- Needed: something that keeps an 11 kg battery still in a driverless truck, and that one person can take off with a hex key.
- Datum: base plate's top is z = 0, the bulkhead behind the pack is x = 0, centreline y = 0.
- The pack fills x = 1 to 151, y = ±145, z = 15 to 150. It slides out toward +x.
- On its outer end face are a bow handle (y = ±65, z = 112 to 124) and sockets below z = 122. These stay free.
- The base plate has an M5 thread at x = 133, y = ±159.
- The pack's tray has side lips that end at x = 103.
- At each side a wheel well's wall stands on the base plate, with its face at y = ±169, as far as x = 143.
- A foam pad 3 mm thick goes between this part and the pack's top.
- Loads: about 40 N toward +x from braking unladen, and rattling over floor joints.
- 200 a year, indoors and dry.

Two movements have to be stopped: up, when the truck crosses a joint, and out toward +x. One folded piece of 2 mm DC01 does both, laser-cut and zinc plated.

A 30 mm wide band goes up one side, over the pack and down the other. It stands 2 mm off the sides. Its underside is 2 mm above the pack, so the 3 mm foam is squeezed by 1 mm and keeps a light pressure on.

From the band's outer edge a tab, 120 mm wide, folds down over the end face with 0.5 mm of play. It laps the pack by 18 mm and ends 8 mm above the handle. At 40 N it sees about 10 MPa.

A foot at each side turns outward with a 5.5 mm hole over the base plate's thread. Two screws release everything. The band stays 15 mm clear of the tray's lips. The feet end 1 mm short of the wheel wells' walls, so no weld bead may lie on the base plate there.

CAD program (CadQuery, mm):

```python
"""Battery strap. Presses the pack down through its foam pad, and its tab holds the pack against the bulkhead.

Drawn from the floor under the truck's centre: the brief's zero is at x = 280, z = 40 here.
"""

import cadquery as cq

BASE_Z, BASE_T = 35, 5
FLOOR = BASE_Z + BASE_T
BATTERY_X, BATTERY_Z, BATTERY_L, BATTERY_W, BATTERY_H = 356, 55, 150, 290, 135  # the pack's middle in x, its underside, length, width and height
TRAY_T = 2
TRAY_LIP = 20
STRAP_X = 413
STRAP_W = 30
STRAP_Y = 168
STRAP_GAP = 2
STRAP_TAB = 120
STRAP_SCREWS = [(STRAP_X, s * (STRAP_Y - 9)) for s in (-1, 1)]
CLEAR = {3: 3.4, 4: 4.5, 5: 5.5, 6: 6.6, 8: 9, 10: 11}

y, z, back = BATTERY_W / 2 + STRAP_GAP, BATTERY_Z + BATTERY_H + STRAP_GAP, BATTERY_X + BATTERY_L / 2 + 0.5

# Half of the strap, with inside bend radius TRAY_T, mirrored to the other side
strap = (
    cq.Workplane("YZ", origin=(STRAP_X, 0, 0))
    .moveTo(0, z)
    .lineTo(y - TRAY_T, z)
    .tangentArcPoint((y, z - TRAY_T), relative=False)
    .lineTo(y, FLOOR + 2 * TRAY_T)
    .tangentArcPoint((y + 2 * TRAY_T, FLOOR), relative=False)
    .lineTo(STRAP_Y, FLOOR)
    .lineTo(STRAP_Y, FLOOR + TRAY_T)
    .lineTo(y + 2 * TRAY_T, FLOOR + TRAY_T)
    .tangentArcPoint((y + TRAY_T, FLOOR + 2 * TRAY_T), relative=False)
    .lineTo(y + TRAY_T, z - TRAY_T)
    .tangentArcPoint((y - TRAY_T, z + TRAY_T), relative=False)
    .lineTo(0, z + TRAY_T)
    .close()
    .extrude(STRAP_W / 2, both=True)
    .mirror("XZ", union=True)
)

# Tab, bent down over the end of the pack
tab = (
    cq.Workplane("XZ")
    .moveTo(STRAP_X, z)
    .lineTo(back - TRAY_T, z)
    .tangentArcPoint((back, z - TRAY_T), relative=False)
    .lineTo(back, z - TRAY_LIP)
    .lineTo(back + TRAY_T, z - TRAY_LIP)
    .lineTo(back + TRAY_T, z - TRAY_T)
    .tangentArcPoint((back - TRAY_T, z + TRAY_T), relative=False)
    .lineTo(STRAP_X, z + TRAY_T)
    .close()
    .extrude(STRAP_TAB / 2, both=True)
)

screws = (
    cq.Workplane("XY", origin=(0, 0, FLOOR))
    .pushPoints(STRAP_SCREWS)
    .circle(CLEAR[5] / 2)
    .extrude(TRAY_T)
)

result = strap.union(tab).cut(screws)
```
